On a depth micrometer, the graduated sleeve is turned on its stem to set zero and must then stay where it is put. This spring supplies the friction.

- It lies in a pocket in the stem's side: flat floor 5.1 mm from the stem's axis, 6 mm wide, 19 mm long along the axis, with full-round ends.
- The sleeve, bore 13.0 mm, slides over it from the end and traps it.
- Friction to hold the sleeve: 15 to 25 N in all. Count both the spring's contact and the opposite side of the bore, at a coefficient of 0.15.
- The sleeve must still turn and slide by 0.2 mm.
- Oily workshop air; 3,000 springs a year.

Friction acts on two sides, so 15 to 25 N calls for 50 to 83 N of spring force. A bowed leaf gives that in the 1.4 mm between the pocket floor and the sleeve.

I use spring steel strip 5 mm wide and 0.6 mm thick, laser-cut and rolled. Its long edges touch the bore √(6.5² − 2.5²) = 6.0 mm out, 0.9 mm above the pocket floor. The strip takes 0.6 mm, which leaves 0.3 mm of bow over a 16 mm span. That is the shape as it sits.

It is rolled 8° further than this, so the sleeve flattens it by about 0.28 mm. At 48EI/L³ = 217 N/mm the force is about 60 N, and the friction 2 × 0.15 × 60 = 18 N. Bending stress is 60 × 16 / 4 / 0.3 = 800 MPa, which hardened spring steel carries.

The square corners just clear the pocket's round ends.

The part in FreeCAD (millimetres):

```python
"""Sleeve spring, as it sits under the sleeve.

X runs along the stem and Z points out from the stem's axis. The origin is
under the middle of the bow, 0.3 mm above the pocket floor.
"""

from math import sqrt
import FreeCAD as App
import Part
from FreeCAD import Vector

BARREL_D = 13
POCKET_X = 5.1
LEAF_T = 0.6
LEAF_W = 5
LEAF_SPAN = 16
LEAF_RISE = sqrt(BARREL_D**2 - LEAF_W**2) / 2 - POCKET_X - LEAF_T
LEAF_R = LEAF_SPAN**2 / (8 * LEAF_RISE) + LEAF_RISE / 2

# Outer corner of the leaf, square to the arc at its end
tip_x = LEAF_SPAN / 2 * (1 + LEAF_T / LEAF_R)
tip_z = -LEAF_RISE + LEAF_T * (1 - LEAF_RISE / LEAF_R)

y = -LEAF_W / 2
inner_left = Vector(-LEAF_SPAN / 2, y, -LEAF_RISE)
inner_right = Vector(LEAF_SPAN / 2, y, -LEAF_RISE)
outer_right = Vector(tip_x, y, tip_z)
outer_left = Vector(-tip_x, y, tip_z)

profile = Part.Wire([
    Part.Arc(inner_left, Vector(0, y, 0), inner_right).toShape(),
    Part.LineSegment(inner_right, outer_right).toShape(),
    Part.Arc(outer_right, Vector(0, y, LEAF_T), outer_left).toShape(),
    Part.LineSegment(outer_left, inner_left).toShape(),
])

result = Part.Face(profile).extrude(Vector(0, LEAF_W, 0))
Part.show(result)
```
